- The body of a robot vacuum's main brush. It carries bristle tufts and turns at 1,200 rpm, with 0.2 N m in a jam.
- Datum: the plain end, z 0, on the axis. The axis is 19 mm above the floor.
- The tunnel's end walls are at z −0.7 and z 140.5.
- At z 0 it takes a ball bearing 16 mm across and 5 mm wide.
- At the other end a hexagonal drive, 6.8 mm across flats, reaches in to z 135.4 from an 8 mm round shoulder at z 140.2.
- Tufts are bought nylon, 12.4 mm long and driven in on wire staples. Their tips must reach 0.4 mm past the floor line.
- Hair winds on; owners take the brush out to cut it off.
- 100,000 a year.

Tips at radius 19.4 mm and tufts 12.4 mm long put the holes' floor at radius 7. A core of radius 10 then grips each tuft over 3 mm.

It is moulded in ABS as a 140 mm tube, with a slide from each end. The 2.5 mm holes are drilled in a jig, since they point all round and would need many slides. The bore tapers from 11.8 mm. At the first tufts the drill point leaves only about 0.4 mm to it, so drilling depth must be held.

There are 42 tufts in three rows. Each row is bent into a V, so about six of its fourteen tufts touch the floor together, which steadies the torque.

The bearing seat tapers to a press fit. The socket is 7.1 mm across flats and 5.4 mm deep, which clears the drive's tip by 0.8 mm. The core is necked there to radius 6.2, leaving 2.1 mm over the socket's corners. A flange stands at each end.

The model, in FreeCAD:

```python
"""Roller core."""

import FreeCAD as App
import Part
from FreeCAD import Vector
from math import cos, radians, sin, sqrt, tan

DRAFT = 0.6
LEAD_IN = 0.4
BEARING = (8, 10.6, 16, 5)
ROLLER_LENGTH = 140
CORE_R = 10
FLANGE_R = 11.1
TUFT_D = 2.5
TUFT_ROOT = 7
TUFTS = [(8.5 + 8.8 * i + 3 * row, 120 * row + 8 * abs(i - 6.5) - 24) for row in range(3) for i in range(14)]  # along, round


def polar(r, angle):
    return r * cos(radians(angle)), r * sin(radians(angle))


def revolved(profile):
    """A profile of (r, z) revolved about Z."""
    points = [Vector(r, 0, z) for r, z in profile]
    face = Part.Face(Part.makePolygon(points + points[:1]))
    return face.revolve(Vector(0, 0, 0), Vector(0, 0, 1), 360)


def boss(d, start, end, draft=DRAFT):
    """A round boss or cored hole of diameter d at start, narrowing toward end."""
    height = end - start
    return Part.makeCone(d / 2, d / 2 - height * tan(radians(draft)), height, Vector(0, 0, start))


def lead_in(d, mouth):
    """A chamfer at the mouth of a bore of diameter d."""
    return boss(d + 2 * LEAD_IN, mouth, mouth + 2 * LEAD_IN, draft=45)


def hexagon(across, z):
    points = [Vector(*polar(across / sqrt(3), 60 * k), z) for k in range(6)]
    return Part.makePolygon(points + points[:1])


def roller_tube():
    """The core as moulded, along z from the bearing end; the drive end has a hexagon socket."""
    end, (_, _, seat, width) = ROLLER_LENGTH, BEARING
    core = revolved([(0, 0), (FLANGE_R, 0), (FLANGE_R, 3.4), (CORE_R, 4.1), (CORE_R, end - 7.5), (6.2, end - 5.6), (6.2, end - 2), (FLANGE_R, end - 1.5),
                     (FLANGE_R, end - 0.2), (6, end), (0, end)])
    core = core.cut(boss(seat + 0.02, 0, width, draft=0.55))
    core = core.cut(lead_in(seat, 0))
    core = core.cut(boss(14.6, width, width + 0.5))
    core = core.cut(boss(11.8, width, end - 8.5, draft=0.5))
    socket = Part.makeLoft([hexagon(7.1 - 2 * 5.4 * tan(radians(DRAFT)), end - 5.4), hexagon(7.1, end)], True, True)
    return core.cut(socket).removeSplitter()


hole = revolved([(0, TUFT_ROOT - 0.75), (TUFT_D / 2, TUFT_ROOT), (TUFT_D / 2, CORE_R + 1), (0, CORE_R + 1)])
hole = hole.rotated(Vector(0, 0, 0), Vector(0, 1, 0), 90)
holes = [hole.rotated(Vector(0, 0, 0), Vector(0, 0, 1), angle).translated(Vector(0, 0, z)) for z, angle in TUFTS]

result = roller_tube().cut(holes).removeSplitter()
Part.show(result)
```
